We need the inner bearing of a telescopic slide. It sits on the end of a chromed steel tube, 89.95 mm in diameter, and travels with it inside a ground steel sleeve of 101 mm bore. The tube has a 12 mm cross-hole 25 mm from its end. Nothing may stand out of the sliding surface. The tube's end has a 2 mm lead-in cone.

The slide moves 450 mm at 60 mm/s, a few times a day, in grease. The worst load comes at standstill with the slide right out: up to 130 kN across the bearing. The running play should be about a quarter of a millimetre, so that dirt and small errors of line don't jam it. 120 a year.

Steel on steel would score the ground sleeve, so the bearing is phosphor bronze, turned from cast tube. Bore and running face are cut in one chucking, which keeps them concentric in a wall of only 5.4 mm.

The length follows from the load. At 50 mm the pressure is 130,000 / (100.75 × 50) = 26 MPa, which greased bronze can stand at rest. It also puts the tube's cross-hole at the ring's middle.

The outside is 100.75 mm, 0.25 less than the sleeve's bore. The bore is 89.89, a press fit of 0.06 on the tube, and the cone on the tube starts it straight. But the thick tube hardly gives, so the press fit swells the ring's outside by about 0.05, and the ring as drawn runs with only 0.20 of play. For the full quarter, the outside must be turned to 100.70 before the ring is pressed on. A press fit alone might creep after years of sliding, so a 12 mm hole runs through both walls for a spring pin, in line with the tube's own. At 95 mm long, the pin ends about 3 mm below the running face on each side. The edges have 1 mm chamfers, which help the ring into the sleeve.

CAD program (CadQuery, mm):

```python
"""Guide ring."""

import cadquery as cq

PRESS = 0.06                             # press fit
GUIDE = 90
GUIDE_GROUND = GUIDE - 0.05
SLEEVE_BORE = 101
GUIDE_RING, RING_PIN = 50, (12, 95)
GUIDE_PLAY = 0.25                        # in bush and ring, before the ring is pressed on

ring = (
    cq.Workplane("XY")
    .circle((SLEEVE_BORE - GUIDE_PLAY) / 2)
    .circle((GUIDE_GROUND - PRESS) / 2)
    .extrude(GUIDE_RING)
    .edges("%CIRCLE")
    .chamfer(1)
)
pin_hole = (
    cq.Workplane("YZ", origin=(0, 0, GUIDE_RING / 2))
    .circle(RING_PIN[0] / 2)
    .extrude(SLEEVE_BORE, both=True)
)

result = ring.cut(pin_hole)
```
